- Joins a motor's plain shaft to the sun pinion of a gearhead, without play, and lets them be parted again.
- Torque 1.44 N m, peak 3.4 N m, reversing, at 2,000 rpm.
- Datum: the motor's flange face; distances run forward.
- Motor shaft: 9 mm, ending at 20. The motor's own pilot ends at 2.5.
- Pinion shank: 6.03 mm, from 20.5 to 30, pressed in.
- Ball bearing 15 × 32 × 9, from 18 to 27; it also locates the hub endways.
- Oil seal for a 17 mm journal, from 13.5 to 17.5. Oil in front of it, dry behind.
- Room behind the seal: a bore of 33 mm up to 12.5. In front, the next part begins at 32.
- Tool access: only a 6 mm hole in the side, at 8, its axis 10 off the main axis.
- 300 yearly.

Pinion and motor shaft must run true to each other, so both bores, 9 and 6 mm, are cut in one chucking in a single piece of 42CrMo4. The seal and bearing journals are ground on its outside. The pressed-in pinion closes the bore against oil.

The motor shaft is plain, so friction drives it. The rear 8 mm is a head 30 mm across, slit 2 mm wide through the bore, with a 6 mm hinge left on the far side. A half cross slit, 0.8 wide, frees one jaw from the journal; without it the journal would hold that jaw open.

One M4 screw closes the jaws. It lies 8 mm off the axis and 4 from the rear face. With the hub turned 4.5 degrees, a 3 mm key reaches it through the access hole, slightly aslant. Its head sits on a flat cut into the jaw, so it stays inside the 33 mm bore. The estimated grip is 11 N m, three times the peak, to be tested.

CAD program (OpenSCAD, mm):

```openscad
// Clamping hub. Its rear face is z = 0, 4 in front of the motor's flange face, and z runs forward; names ending in _X count from the flange face.

$fn = 96;
EPS = 0.01;

BREAK = 0.3; // edge of a small or bought part
K5 = 0.01;
CLEARANCE_4 = 4.5; // hole for an M4 screw, ISO 273

INPUT_BEARING = [15, 32, 9]; // 6002; a circlip in front of it holds it on the hub
INPUT_SEAL_D = 17;
CLIP_15 = [14.3, 1]; // groove diameter, thickness
CLIP_PLAY = 0.05;
SHAFT_END_D = 9;
SUN_X = 20.5;
SUN_SHANK_D = 6;
KEY_HOLE_X = 8;
INPUT_END_X = 30;
INPUT_BEARING_X = 18;
HUB_X = 4;
HUB_D = 30;
HUB_CLAMP_L = 8;
CROSS_SLIT = 0.8;
HUB_HINGE = 6;
CLAMP_SCREW_D = 4;
CLAMP_SCREW_OFF = 8;
HUB_SEAT = 7.5;
HUB_SEAT_SIDE = 5;
HUB_SEAT_R = 1.5; // the seat's corner radius ends outside the screw's head
HUB_SLIT = 2; // milled from the rear face; the journal and the hinge leave a wire no way through
HUB_L = INPUT_END_X - HUB_X;

// Half profiles (radius, z) with chamfered edges
hub_r = HUB_D / 2;
seal_r = INPUT_SEAL_D / 2;
bearing_r = (INPUT_BEARING[0] + K5) / 2;
shaft_r = SHAFT_END_D / 2;
shank_r = SUN_SHANK_D / 2;
seal_end = INPUT_BEARING_X - HUB_X;
shaft_end = SUN_X - HUB_X;

HUB_OUT = [
    [hub_r - BREAK, 0],
    [hub_r, BREAK],
    [hub_r, HUB_CLAMP_L - BREAK],
    [hub_r - BREAK, HUB_CLAMP_L],
    [seal_r, HUB_CLAMP_L],
    [seal_r, seal_end - BREAK],
    [seal_r - BREAK, seal_end],
    [bearing_r, seal_end],
    [bearing_r, HUB_L - BREAK],
    [bearing_r - BREAK, HUB_L]
];
HUB_IN = [ // from the front end back
    [shank_r + BREAK, HUB_L],
    [shank_r, HUB_L - BREAK],
    [shank_r, shaft_end + BREAK],
    [shank_r + BREAK, shaft_end],
    [shaft_r, shaft_end],
    [shaft_r, BREAK],
    [shaft_r + BREAK, 0]
];

module clip_groove() {
    translate([0, 0, INPUT_BEARING_X + INPUT_BEARING[2] - HUB_X])
        rotate_extrude()
            translate([CLIP_15[0] / 2, 0])
                square([(HUB_D - CLIP_15[0]) / 2, CLIP_15[1] + CLIP_PLAY]);
}

// the slit runs on past the bore and leaves a hinge
module slit() {
    translate([0, -HUB_HINGE, -EPS])
        linear_extrude(HUB_CLAMP_L + CROSS_SLIT + EPS)
            hull()
                for (side = [-1, 1])
                    translate([0, side * (HUB_D - HUB_SLIT) / 2])
                        circle(d = HUB_SLIT);
}

// seat of the screw's head
module screw_seat() {
    translate([-HUB_SEAT - HUB_D, HUB_SEAT_SIDE - CLAMP_SCREW_OFF - HUB_D, -EPS])
        linear_extrude(HUB_CLAMP_L + 2 * EPS)
            offset(r = HUB_SEAT_R)
                offset(delta = -HUB_SEAT_R)
                    square(HUB_D);
}

// the cross slit frees the jaw under the screw's head
module cross_slit() {
    translate([-HUB_D, -HUB_D / 2, HUB_CLAMP_L])
        cube([HUB_D, HUB_D, CROSS_SLIT]);
}

// clearance hole under the head, thread core in the other jaw
module clamp_screw_hole() {
    translate([0, -CLAMP_SCREW_OFF, KEY_HOLE_X - HUB_X]) {
        rotate([0, -90, 0]) cylinder(h = HUB_D, d = CLEARANCE_4);
        rotate([0, 90, 0]) cylinder(h = HUB_D, d = CLAMP_SCREW_D);
    }
}

difference() {
    rotate_extrude() polygon(concat(HUB_OUT, HUB_IN));
    clip_groove();
    slit();
    screw_seat();
    cross_slit();
    clamp_screw_hole();
}
```
